On each leg of a pneumatic vibration isolation table this part carries an air spring and closes the top of a damping tank's air block, which hangs in the leg; 600 are needed a year. Measured from its vertical axis, the spring's flat 62 mm foot brings a 48 x 2.5 mm O-ring and four M6 threads on a 33 mm circle, round a post with a 16 mm shank and an 8 mm airway, while underneath lie the leg's 130 mm square cap, with an 87 mm square window and M8 threads on a 104 mm square, and level with it the 84 mm square block, with M5 threads on a 69 mm square and a 4 mm air port 14 and 28 mm off the axis, on either hand. It bears 1.66 kN downward and must lead dry air at up to 0.7 MPa from post to port without a leak.

The part has to bridge the 87 mm window and be an air duct as well. I laser-cut it from 12 mm S235, mill its recess, groove and countersinks, phosphate it and powder coat it with the working faces masked. At the middle about 87 x 9.6 mm of section is left between the holes, so the spring's load gives 1,660 x 87/4/1,336 = 27 MPa.

A round recess of 67 mm, 2 mm deep, joins post and port. The port's far edge lies 33.3 mm out, just inside it, and being round it serves both hands of block. Round the post's bore it opens π x 8 x 2 = 50 mm², as much as the bore itself.

A 2.4 mm groove outside the recess squeezes a 3 mm O-ring by 20%. The M6 screws are countersunk from below, so the block lies flat. Their holes lie inside both O-rings and can't leak outward; the M5 and M8 holes lie outside.

The part in OpenSCAD (millimetres):

```openscad
// Spring base.

$fn = 96;
eps = 0.01;

CAP = 130;
CAP_R = 4;
BASE_THREAD = 8;
EDGE = 0.5;
BASE_SEAL = [72, 3];  // bore, cord
GROOVE_DEPTH = 0.8;  // of the cord
GROOVE_WIDTH = 1.3;
TANK_HOLES = 69;
BASE_T = 12;
BASE_HOLES = 104;
BASE_RECESS_D = 67;  // leads the air from the sway post to the riser in the orifice block
BASE_RECESS = 2;
MOUNT_THREAD = 6;
PILOT_D = 16;
PISTON_CIRCLE = 33;
CLEAR = [[3, 3.4], [4, 4.5], [5, 5.5], [6, 6.6], [8, 9]];
SINK = 2.24;  // an ISO 10642 head, in diameters

CORNERS = [[-1, -1], [1, -1], [1, 1], [-1, 1]];  // front left, front right, rear right, rear left

function clearance(d) = lookup(d, CLEAR);

module on_circle(d, count, start = 0) {
    for (k = [0 : count - 1])
        rotate([0, 0, start + k * 360 / count])
            translate([d / 2, 0, 0])
                children();
}

module on_square(pitch) {
    for (corner = CORNERS)
        translate(corner * pitch / 2)
            children();
}

// A face groove for an O-ring, cut upward from z = 0.
module seal_groove(seal) {
    cord = seal[1];
    r = (seal[0] + cord) / 2;
    width = GROOVE_WIDTH * cord;
    rotate_extrude($fn = 192)
        translate([r - width / 2, -eps])
            square([width, GROOVE_DEPTH * cord + eps]);
}

// A clearance hole below z = 0 for an ISO 10642 screw.
module countersunk(d, depth) {
    r = clearance(d) / 2;
    head = SINK * d / 2;
    rotate_extrude()
        polygon([
            [0, eps], [0, -depth - eps], [r, -depth - eps],
            [r, r - head], [head, 0], [head, eps]
        ]);
}

module pilot_hole() {
    translate([0, 0, -eps])
        cylinder(d = PILOT_D, h = BASE_T + 2 * eps);
    translate([0, 0, BASE_T - EDGE])
        cylinder(r1 = PILOT_D / 2, r2 = PILOT_D / 2 + EDGE + eps, h = EDGE + eps);
}

module base() {
    difference() {
        linear_extrude(BASE_T)
            difference() {
                offset(r = CAP_R)
                    square(CAP - 2 * CAP_R, center = true);
                on_square(BASE_HOLES)
                    circle(d = clearance(BASE_THREAD));
            }

        pilot_hole();

        translate([0, 0, -eps])
            cylinder(d = BASE_RECESS_D, h = BASE_RECESS + eps, $fn = 192);
        seal_groove(BASE_SEAL);

        translate([0, 0, BASE_RECESS])
            on_circle(PISTON_CIRCLE, 4)
                rotate([180, 0, 0])
                    countersunk(MOUNT_THREAD, BASE_T);

        translate([0, 0, BASE_T])
            on_square(TANK_HOLES)
                countersunk(5, BASE_T);
    }
}

base();
```
